An energy chain climbs beside a lift, and its lower end must be held upright on a steel deck.

The chain is 36 mm wide. Its last link has a flat side with two M4 threads behind it, 18 mm apart and 26 mm above the deck. Take that flat side as datum. In the deck are two M4 threads, 20 mm apart and 17 mm from the datum, on the side away from the chain. All screws are driven from that side or from above.

Chain and cable weigh under 1 kg; allow 20 N in any direction at the link's screws for jerks. The place is indoors and in sight. We need 100 a year.

Two faces at right angles and four screws call for a bent angle. It is cut by laser from 1.9 mm DC01, bent once, deburred and painted black.

It is 36 mm long, as wide as the chain, so nothing sticks out beside it. The upright is 33 mm high, which leaves 7 mm above the centres of the link's screws. The foot runs 26 mm away from the chain, 9 mm past the deck's screws, and so leaves their heads open to a key from above.

20 N at 26 mm height bends the upright with 0.52 N m, or 520 / 21.7 = 24 N/mm², far below what the steel bears. The holes are 4.5 mm, enough play to line up the chain.

CAD program (CadQuery, mm):

```python
"""Chain angle."""

import cadquery as cq

CLEAR = {2: 2.4, 3: 3.4, 4: 4.5, 5: 5.5, 6: 6.6, 8: 8.5}
CHAIN_W = 36
CHAIN_SCREWS = 18
CHAIN_FOOT = 26
ANGLE_T, ANGLE_FOOT, ANGLE_H = 1.9, 26, 33


def both(width):
    return -width / 2, width / 2


def angle_outline(foot, high, t):
    return (
        cq.Workplane("XZ")
        .moveTo(-foot, 0)
        .lineTo(-2 * t, 0)
        .tangentArcPoint((0, 2 * t), relative=False)
        .lineTo(0, high)
        .lineTo(-t, high)
        .lineTo(-t, 2 * t)
        .radiusArc((-2 * t, t), t)
        .lineTo(-foot, t)
        .close()
    )


foot_screws = (
    cq.Workplane("XY")
    .pushPoints([(9 - ANGLE_FOOT, y) for y in both(20)])
    .circle(CLEAR[4] / 2)
    .extrude(ANGLE_T)
)
chain_screws = (
    cq.Workplane("YZ")
    .pushPoints([(y, CHAIN_FOOT) for y in both(CHAIN_SCREWS)])
    .circle(CLEAR[4] / 2)
    .extrude(-ANGLE_T)
)

angle = (
    angle_outline(ANGLE_FOOT, ANGLE_H, ANGLE_T)
    .extrude(CHAIN_W / 2, both=True)
    .cut(foot_screws)
    .cut(chain_screws)
)

result = angle
```
